We need 1,500 a year of the small pad between an M5 locking screw and the hard-anodised aluminium drum, 82 mm across, that steers a camera dolly's wheel. The pad sits in a hole 2.5 mm across and 3 mm deep in the screw's end, travels with it through a tapped hole whose core is 4.2 mm, and presses on the drum's greased side with 205 N while the screw still turns. It must not mark the drum or fall out when the screw is removed.

Metal could mark the drum's hard coat, so the pad is acetal: it slides as the screw turns and is softer than the coat. It is turned and parted off from rod in one set-up.

The face is 4 mm across, the most that passes the 4.2 mm core with some clearance. That gives 12.6 mm², so 205 N would press with 16 MPa if the whole face bore. But the face turns with the screw, so it wears flat and never to the drum's curve: it touches the drum only along a strip about 1.8 mm wide, where the pressure peaks near 36 MPa, still well below the 65 MPa or so at which acetal yields. The head is 1.5 mm thick, which leaves something to wear before the screw could reach the drum.

The 2.58 mm shank is 0.08 mm over its hole and stays in by its own grip. It is 3 mm long, as deep as the hole, so either shank or head may meet the screw first. The head's ring around the hole can carry the 205 N alone, on 7.7 mm² with 27 MPa. The shank's end, 1.98 mm across inside its chamfer, has only 3.1 mm² and would bear up to 67 MPa, just over the yield: if it meets the screw first, it flattens slightly, until it is wide enough or the head bears too, which does no harm. A 0.3 mm chamfer starts it into the hole.

The model, in CadQuery:

```python
"""Lock tip."""

import cadquery as cq

EDGE_BREAK = 0.3
TIP_D = 4
TIP_T = 1.5
TIP_SHANK_D = 2.58
TIP_SHANK_L = 3

result = (
    cq.Workplane("XY")
    .circle(TIP_D / 2)
    .extrude(TIP_T)
    .faces(">Z")
    .workplane()
    .circle(TIP_SHANK_D / 2)
    .extrude(TIP_SHANK_L)
    .faces(">Z")
    .edges()
    .chamfer(EDGE_BREAK)
)
```
